Fixed half of a telescoping deadbolt case. Datum: the door's edge (z = 0, inward) and the bolt's axis.

- Fits a 25.4 mm edge bore, between z = 3 and 37.8 mm.
- Inner tube: 19.8 mm outside, 0.76 mm wall, with the bolt moving inside it. Half a turn moves it 9.5 mm outward.
- Its cam slot, 3.4 mm wide at its seats, guides that motion. The slot's first seat is at z = 21.5, 37° above horizontal on the indoor side.
- Two opposite spring tabs on it, level with the axis at z = 21.5, are 3.5 by 3.9 mm and 0.3 mm high. They must click in at both settings.
- Two side plates, 0.91 mm thick and centred 4.46 mm either side, fix to the rear end by 5 mm lugs, 3.5 mm below the axis.
- A sliding rod, 8.9 mm in outline, leaves through the rear, 4 mm above the axis. Its 2.4 mm tail can press upward with 420 N.
- Greased; 200,000 a year.

The rear end has to carry two plates and guide a rod, so the tube is a deep-drawn cup rather than a rolled sleeve. It is DC01, 0.91 mm thick, drawn in stages, pierced and zinc plated. At 21.8 mm outside it passes the bore, and inside it leaves the inner tube 0.08 mm all round. The bottom corner is rounded to 2.4 mm for drawing.

Two windows a side, 4.4 by 3.5 mm and 9.5 mm apart, catch the tabs at either setting. Both sides match, because half a turn swaps the tabs over.

A 3 mm wide tongue is cut in the wall and pressed in by 0.65 mm once the inner tube is in place. It enters the cam slot by up to 0.67 mm, less than that tube's wall, so it stays clear of the bolt.

The rear has two lug slots and a 9.2 mm port. At 420 N the port's edge sees 420 / (2.4 × 0.91) = 190 MPa and may dent, which needs a test.

The model, in CadQuery:

```python
"""Outer tube."""

from math import cos, radians, sin
import cadquery as cq

EXTENSION = 9.5
PLUG_DROP = 6.5
LUG_PLAY = 0.2
OUTER_R, OUTER_T, OUTER_Z, OUTER_END, OUTER_CORNER = 10.9, 0.91, 6.5, 37.8, 2.4
WINDOW_L, WINDOW_H, TAB_Z = 4.4, 3.5, 21.5
TONGUE_ANGLE, TONGUE_ARC, TONGUE_W, TONGUE_CUT, TONGUE_SET = 37, 20, 3, 1, 0.65
PORT_D = 9.2
PORT_Y = 4
SIDE_T = 0.91
SIDE_GAP = 8
SIDE_LUG = 5
SIDE_LUG_Y = 3


def polar(radius, angle):
    return cq.Vector(radius * cos(radians(angle)), radius * sin(radians(angle)), 0)


def lug_slots():
    """The outer tube's end takes the side plates' lugs"""
    return (
        cq.Workplane("XY", origin=(0, SIDE_LUG_Y - PLUG_DROP, 0))
        .rarray(SIDE_GAP + SIDE_T, 1, 2, 1)
        .rect(SIDE_T + LUG_PLAY, SIDE_LUG + LUG_PLAY)
        .extrude(OUTER_END)
    )


def tongue_cut():
    """Seen along x, as the windows are pierced."""
    tip, root = (polar(OUTER_R - OUTER_T / 2, TONGUE_ANGLE + side * TONGUE_ARC / 2).y for side in (-1, 1))
    return (
        cq.Workplane("YZ")
        .center((root + tip - TONGUE_CUT) / 2, TAB_Z)
        .rect(root - tip + TONGUE_CUT, TONGUE_W + 2 * TONGUE_CUT)
        .extrude(2 * OUTER_R)
        .edges("|X")
        .fillet(0.4)
    )


def bent_strip(line, radius, thickness, width):
    """A strip of one thickness about its middle line, with its two opposite bends rounded."""
    normals = [(b - a).normalized().cross(cq.Vector(0, 0, 1)) for a, b in zip(line, line[1:])]
    mitres = [(a + b) / (1 + a.dot(b)) for a, b in zip(normals[:1] + normals, normals + normals[-1:])]
    inner = [p + m * (thickness / 2) for p, m in zip(line, mitres)]
    outer = [p - m * (thickness / 2) for p, m in zip(line, mitres)]
    strip = (
        cq.Workplane("XY", origin=(0, 0, TAB_Z - width / 2))
        .polyline(inner + outer[::-1])
        .close()
        .extrude(width)
    )
    tight, wide = radius - thickness / 2, radius + thickness / 2
    for corner, r in ((inner[1], tight), (outer[1], wide), (inner[2], wide), (outer[2], tight)):
        strip = strip.edges(cq.selectors.NearestToPointSelector((corner.x, corner.y, TAB_Z))).fillet(r)
    return strip


wall = OUTER_R - OUTER_T / 2
tube = (
    cq.Workplane("XZ")
    .moveTo(0, OUTER_END)
    .lineTo(OUTER_R - OUTER_CORNER, OUTER_END)
    .tangentArcPoint((OUTER_R, OUTER_END - OUTER_CORNER), relative=False)
    .lineTo(OUTER_R, OUTER_Z + 0.45)
    .tangentArcPoint((OUTER_R - 0.45, OUTER_Z), relative=False)
    .lineTo(OUTER_R - OUTER_T, OUTER_Z)
    .lineTo(OUTER_R - OUTER_T, OUTER_END - OUTER_CORNER)
    .tangentArcPoint((OUTER_R - OUTER_CORNER, OUTER_END - OUTER_T), relative=False)
    .lineTo(0, OUTER_END - OUTER_T)
    .close()
    .revolve(360, (0, 0, 0), (0, 1, 0))
)
tube = tube.cut(lug_slots())
tube = tube.copyWorkplane(cq.Workplane("XY", origin=(0, PORT_Y, OUTER_END))).hole(PORT_D)
windows = (
    cq.Workplane("YZ")
    .pushPoints([(0, TAB_Z), (0, TAB_Z - EXTENSION)])
    .rect(WINDOW_H, WINDOW_L)
    .extrude(2 * OUTER_R, both=True)  # the far side has the same windows
)
tube = tube.cut(windows).cut(tongue_cut())

# with the inner tube in place, the tongue is pressed down into its slot
root, sunk = TONGUE_ANGLE + TONGUE_ARC / 2, wall - TONGUE_SET
tongue = bent_strip(
    [polar(wall, root + 4), polar(wall, root), polar(sunk, root - 4), polar(sunk, root - TONGUE_ARC)],
    0.6,
    OUTER_T,
    TONGUE_W,
)

result = tube.union(tongue)
```
